- Keeps dust and splashes out between a moulded plastic cover and a cast robot shoulder. One cover on each side, the second mirrored.
- Datum: the robot's vertical axis and sole; x forward, z up.
- The cast face's edge, as a chain of tangent arcs (x, z, R; minus is hollow): (35,410,72), (−60,333,−25), (−61,270,17), (4,253,83), (−49,216,20), (53,214,18), (197,290,−120).
- The cover's wall, 2.2 mm thick, follows that edge.
- Round feet, Ø10, stand on the casting at (89,369), (73,463), (−24,437), (−28,334), (−72,256), (62,208), (70,295). An M4 screw passes through each. Each foot stands out from the flat end of a boss, Ø13.5, that joins the cover's wall.
- The feet hold the gap at 1 mm. The cover is too soft to press hard between them.
- Water may creep in along the screws.
- 400 a year.

A soft cover can't squeeze solid rubber evenly, so this is closed-cell EPDM foam. At 1.5 mm free and 1 mm fitted it is squeezed by a third. It is cut flat by laser, and one shape serves both sides.

The band is 4 mm wide and starts 0.3 mm inside the casting's edge, so it lies under the cover's 2.2 mm wall.

The screws are the leak paths, so the foam must pass on the inner side of each foot. Every foot gets a 10.4 mm hole in a 15.5 mm ear, which leaves 2.55 mm of foam on its inner side. The cover's Ø13.5 boss squeezes the first 1.55 mm of that.

Some feet stand close to the edge. Where less than 1.5 mm of foam would remain outside the hole, that sliver would tear, so the hole opens outward there in a 6 mm mouth. The seal on the inner side stays unbroken.

The foam can't stop water inside the threads. At (−72,256), (62,208) and (70,295) the tapped hole runs right through the casting's 8 mm wall, so water could follow a dry screw into the shoulder. Those three screws on each side therefore have their threads wrapped in PTFE tape, which fills the play in the thread and doesn't attack the cover as thread locker may. The tape is renewed whenever the cover comes off. The model below has only the foam.

CAD program (OpenSCAD, mm):

```openscad
// Shoulder gasket, drawn flat and unsqueezed: x and y are the robot's x and z, and z is the foam's thickness.

$fn = 192;

J2_X = 35;
J2_Z = 410;
FOAM = 1.5;
FOAM_BAND = 4;
TURRET_SIDE = [[J2_X, J2_Z, 72], [-60, 333, -25], [-61, 270, 17], [4, 253, 83], [-49, 216, 20], [53, 214, 18], [197, 290, -120]];  // x, y, radius; a negative radius curves inward
DOME_SCREWS = [[89, 369], [73, 463], [-24, 437], [-28, 334], [-72, 256]];
RAMP_SCREWS = [[62, 208], [70, 295]];
TURRET_SCREWS = concat(DOME_SCREWS, RAMP_SCREWS);  // the last three go right through the casting's wall, so their threads are wrapped in PTFE tape
COVER_FOOT = 10;  // a foot under each screw sets the foam's squeeze
FOOT_PLAY = 0.4;
FOAM_EAR = 15.5;
FOAM_MOUTH = 6;  // where less than 1.5 of foam would be left outside a foot, the foot's hole opens outward in a mouth this wide
MOUTHS = [[DOME_SCREWS[1], TURRET_SIDE[0]], [DOME_SCREWS[4], TURRET_SIDE[3]]];  // each such screw, and the circle whose rim it opens through

function wrap(angle) = (angle % 360 + 360) % 360;

// The direction that faces outward from the tangent between two circles
function outward(a, b) =
    atan2(b.y - a.y, b.x - a.x) - acos((a[2] - b[2]) / norm([b.x - a.x, b.y - a.y]));

// The arcs and tangents round a chain of circles, in their order
function chain(circles, inset = 0) =
    let (n = len(circles))
    [for (k = [0:n - 1])
        let (
            c = circles[k],
            r = c[2] - inset,
            before = outward(circles[(k + n - 1) % n], c),
            after = outward(c, circles[(k + 1) % n]),
            sweep = r > 0 ? wrap(after - before) : -wrap(before - after),
            steps = ceil($fn * abs(sweep) / 360)
        )
        for (i = [0:steps])
            let (angle = before + sweep * i / steps)
            [c.x + r * cos(angle), c.y + r * sin(angle)]];

module outline(circles, inset = 0) {
    polygon(chain(circles, inset));
}

module mouth(spot, rim) {
    translate(spot)
        rotate(atan2(spot.y - rim.y, spot.x - rim.x))
            translate([0, -FOAM_MOUTH / 2])
                square([FOAM_EAR, FOAM_MOUTH]);
}

// It passes on the inside of each of a cover's feet, so that no gap under a foot leads past it, and on round the foot, under the corners between boss and wall
module foam_gasket(circles, screws, mouths) {
    linear_extrude(FOAM)
        difference() {
            outline(circles, 0.3);
            difference() {
                outline(circles, 0.3 + FOAM_BAND);
                for (spot = screws)
                    translate(spot) circle(d = FOAM_EAR);
            }
            for (spot = screws)
                translate(spot) circle(d = COVER_FOOT + FOOT_PLAY);
            for (m = mouths)
                mouth(m[0], m[1]);
        }
}

foam_gasket(TURRET_SIDE, TURRET_SCREWS, MOUTHS);
```
